- Job: on a load-carrying AGV, a pair of these stiffens the floor plate under a stop that ends a wheel rocker's swing.
- Datum: x from the carrier's centreline, z from the floor plate's top.
- Floor plate below: steel, 6.35 mm thick.
- Upright steel web: outer face at x = 130, at least 80 mm high here.
- Stop: centre at x = 332, 24 mm across, 16 mm high. The part's mid-plane passes 17 mm beside that centre.
- Rocker: a 16 mm plate centred on x = 332. At full swing its edge comes down to z = 15.5 over this part.
- A side plate at x = 286 to 294 is cut to fit over the part, or ends against it.
- Load: about 13 kN down on the stop, shared by the pair.
- Dry halls. 1,600 a year.

The load sits 202 mm out from the web, so this is a cantilever whose bending grows toward its root. I cut it from 7.94 mm S355 plate by laser and weld it to web and floor, which makes the floor its lower flange. The stop stands only 1 mm from the plate's face (17 - 4 - 12), and a fillet there would keep it from seating. So on the stop's side the floor weld ends at x = 318; on the far side it runs on to the tip.

It is 75 mm high at the web, within the web's 80, and slopes down to 14 mm under the rocker. That leaves 1.5 mm below the rocker's edge at full swing, so the rocker lands on the stop and not on this plate. The tip ends at x = 344, level with the stop's far side.

With 6.5 kN on each plate and a 34 mm strip of floor counted as flange, the highest stress is about 165 MPa. It lies on the slope, where the plate is some 24 mm high. A 40 mm radius eases the slope into the low tip.

The model, in build123d:

```python
"""Outrigger. A pair backs the floor plate under each of a rocker's stops. Drawn flat: x is the carrier's x, y is the height,
with the floor plate's top at y = 35, and the thickness runs along z."""

from build123d import *

HEAVY = 7.94
SLAB = 15.88
WHEEL_W = 56
TRACK = 760
FLOOR_TOP = 35
WEB_X = 126
OUTRIGGER_TOP = 110
ROCKER_OUT = TRACK / 2 - WHEEL_W / 2 - 12
ROCKER_X = ROCKER_OUT - SLAB / 2
STOP_D = 24
STOP_H = 16


def outline(points):
    """A closed outline; a third number rounds that corner."""
    with BuildSketch(mode=Mode.PRIVATE) as s:
        with BuildLine():
            Polyline(*[p[:2] for p in points], close=True)
        make_face()
        for x, y, r in (p for p in points if len(p) == 3):
            fillet(s.vertices().sort_by_distance((x, y, 0))[0], r)
    face = s.face()
    return face if face.normal_at().Z > 0 else -face


OUTRIGGER_LOW, OUTRIGGER_FOOT, OUTRIGGER_CREST = FLOOR_TOP + STOP_H - 2, ROCKER_X - 14, WEB_X + 20

root, tip = WEB_X + HEAVY / 2, ROCKER_X + STOP_D / 2
with BuildPart() as p:
    with BuildSketch():
        add(outline([(root, FLOOR_TOP), (tip, FLOOR_TOP), (tip, OUTRIGGER_LOW, 3), (OUTRIGGER_FOOT, OUTRIGGER_LOW, 40),
                     (OUTRIGGER_CREST, OUTRIGGER_TOP, 20), (root, OUTRIGGER_TOP)]))
    extrude(amount=HEAVY)

result = p.part
```
